A vertical guide post circles a machine's column and carries the swing torque. This part holds the post's foot on the turning ring below.

Datum: the column's axis and the turning ring's top face, in mm.
- The turning ring reaches from radius 102 to 134. The standing ring round it lies 1.5 lower and must not be touched.
- Ring fixings at radius 121.5: M8 screws at −30°, 0° and 30°, and 8 mm dowel holes at ±15°.
- Post: 50.8 across, axis at radius 184 and 0°, with an M16 thread 30 deep in its lower end.
- A clamped cuff reaches radius 105; from 39 up, bellows reach radius 131.
- A sliding arm comes down to 75 above the ring.
- Worst load: 600 N sideways on the post, 388 above the ring, in either direction.

Make 40 a year, for a shop with coolant mist.

The post has to stand square and stiff, so it gets a deep socket. A boss 66 mm high holds it over 38 mm, and an M16 screw from below pulls it onto the socket's floor. The 600 N then tips the post with about 205 N·m, which presses the socket with 6 × 205,000 / (50.8 × 38²) = 17 MPa. Cast aluminium A356 takes that.

A block of this height would lose about two thirds of its metal to milling, so the piece is sand-cast with drafted sides. The sole is milled first, and the socket is then bored square to it.

The 20 mm sole is 166 mm wide, to spread the tipping load over the ring. It stays flat where it passes over the standing ring, and the 1.5 mm step keeps the two apart. Its inner edge is an arc of radius 109 mm, clear of the cuff. Three counterbored M8 screws clamp it, and two 8 mm dowels take the sideways load.

The model, in FreeCAD:

```python
"""Post bracket."""

import FreeCAD as App
import Part
from FreeCAD import Vector
from math import cos, radians, sin, tan

POST_R = 184
SLIP = 0.03
CLEAR = {5: 5.5, 6: 6.6, 8: 9, 10: 11, 12: 13.5, 16: 17.5}
COUNTERBORE = {8: (14, 8.5), 10: (18, 11), 16: (26, 17)}
RING_CIRCLES = (302, 243)
POST_D = 50.8
BRACKET_T, BRACKET_W, BRACKET_IN, BRACKET_OUT, BRACKET_BOSS, POST_FOOT = 20, 166, 109, 226, (70, 66), 28
UP = Vector(0, 0, 1)
DOWN = Vector(0, 0, -1)


def on(z, points):
    """The places of points on a plane."""
    return [Vector(x, y, z) for x, y in points]


def drilled(shape, places, d, depth, lead=0.0, direction=DOWN):
    for place in places:
        shape = shape.cut(Part.makeCylinder(d / 2, depth, place, direction))
        if lead:
            shape = shape.cut(Part.makeCone(d / 2 + lead, d / 2, lead, place, direction))
    return shape


def counterbored(shape, places, size, through, direction=DOWN):
    shape = drilled(shape, places, CLEAR[size], through, direction=direction)
    return drilled(shape, places, *COUNTERBORE[size], direction=direction)


def boss(place, d, height, draft=0.0):
    if draft:
        return Part.makeCone(d / 2 + height * tan(radians(draft)), d / 2, height, place, UP)
    return Part.makeCylinder(d / 2, height, place, UP)


POST_SOCKET = POST_D + SLIP
BRACKET_SCREWS = [(RING_CIRCLES[1] / 2 * cos(radians(a)), RING_CIRCLES[1] / 2 * sin(radians(a))) for a in (-30, 0, 30)]
BRACKET_DOWELS = [(RING_CIRCLES[1] / 2 * cos(radians(a)), RING_CIRCLES[1] / 2 * sin(radians(a))) for a in (-15, 15)]


def bracket_outline(z, inset):
    """The plate's outline at height z, with its outer corners rounded."""
    x0, x1, y1 = 86 + inset, BRACKET_OUT - inset, BRACKET_W / 2 - inset
    cx, cy, r = BRACKET_OUT - 34, BRACKET_W / 2 - 34, 34 - inset
    return Part.Wire([
        Part.makeLine(Vector(x0, -y1, z), Vector(cx, -y1, z)),
        Part.makeCircle(r, Vector(cx, -cy, z), UP, 270, 360),
        Part.makeLine(Vector(x1, -cy, z), Vector(x1, cy, z)),
        Part.makeCircle(r, Vector(cx, cy, z), UP, 0, 90),
        Part.makeLine(Vector(cx, y1, z), Vector(x0, y1, z)),
        Part.makeLine(Vector(x0, y1, z), Vector(x0, -y1, z)),
    ])


def bracket_blank():
    inset = BRACKET_T * tan(radians(1.5))
    blank = Part.makeLoft([bracket_outline(0, 0), bracket_outline(BRACKET_T, inset)], True, True)
    blank = blank.cut(Part.makeCone(BRACKET_IN, BRACKET_IN + inset, BRACKET_T))
    blank = blank.fuse(boss(Vector(POST_R, 0, BRACKET_T), BRACKET_BOSS[0] - 3, BRACKET_BOSS[1] - BRACKET_T, 2))
    blank = blank.removeSplitter()
    # the foot of the boss
    foot = [
        e for e in blank.Edges
        if isinstance(e.Curve, Part.Circle) and e.isClosed() and abs(e.CenterOfMass.z - BRACKET_T) < 0.01
    ]
    return blank.makeFillet(5, foot)


part = bracket_blank()
part = drilled(part, [Vector(POST_R, 0, BRACKET_BOSS[1])], POST_SOCKET, BRACKET_BOSS[1] - POST_FOOT, 1)
part = counterbored(part, [Vector(POST_R, 0, 0)], 16, POST_FOOT, direction=UP)
part = counterbored(part, on(BRACKET_T, BRACKET_SCREWS), 8, BRACKET_T)
part = drilled(part, on(BRACKET_T, BRACKET_DOWELS), 8, BRACKET_T)

result = part.removeSplitter()
Part.show(result)
```
